- Charging terminal on the nose of a mobile robot: it meets a sprung contact in the dock and passes 5 A at up to 29.8 V for several hours each night.
- Mounted on an upright insulating plate, 6 mm thick, with a 5.5 mm hole. Datum: the plate's front face.
- Behind the plate come an M5 nut 4.7 mm high, a ring terminal 0.8 mm thick and a second such nut.
- In front, a floating cover, 3 mm thick, has a 17 mm hole round the terminal. The cover's outer face is 19 mm from the datum and is pushed back to 16 mm when the robot touches something. The terminal must never be what strikes first.
- Touched daily, wiped with cleaning agents, docked thousands of times.
- 4,000 a year.

One turned piece serves as contact face, spacer and threaded stud, so the current crosses only the nuts on its way to the ring terminal. Free-cutting brass turns fast and conducts well; nickel plating keeps the face from tarnishing under cleaning agents.

The head is 16 mm in diameter, which leaves 0.5 mm all round in the cover's hole and gives the dock a broad target. It is 15 mm long: 1 mm behind the cover even when that is pushed fully back, and 4 mm behind it at rest. At rest the cover's inner face is 1 mm ahead of the head; a 1 mm chamfer leads the hole over the head when the cover is pushed back.

The M5 stud is 20 mm long. Plate, two nuts and terminal take 6 + 4.7 + 0.8 + 4.7 = 16.2 mm, so both nuts are fully engaged. Its core of about 13 mm² carries 5 A at under 0.4 A/mm², which does not warm it noticeably.

The part in OpenSCAD (millimetres):

```openscad
// Dock contact.

$fn = 96;

CORNER_X = 170;
SHELL_R = 70;
SHELL_X = CORNER_X + SHELL_R;
CONTACT_D = 16;
CONTACT_SUNK = 1;
CONTACT_PLATE_X = 221;
CONTACT_PLATE_T = 6;
CONTACT_L = SHELL_X - CONTACT_SUNK - CONTACT_PLATE_X - CONTACT_PLATE_T / 2;
CONTACT_STUD_L = 20;

module contact() {
    rotate_extrude()
        polygon([
            [0, -CONTACT_STUD_L],
            [1.9, -CONTACT_STUD_L],
            [2.5, 0.6 - CONTACT_STUD_L],
            [2.5, 0],
            [CONTACT_D / 2, 0],
            [CONTACT_D / 2, CONTACT_L - 1],
            [CONTACT_D / 2 - 1, CONTACT_L],
            [0, CONTACT_L]
        ]);
}

contact();
```
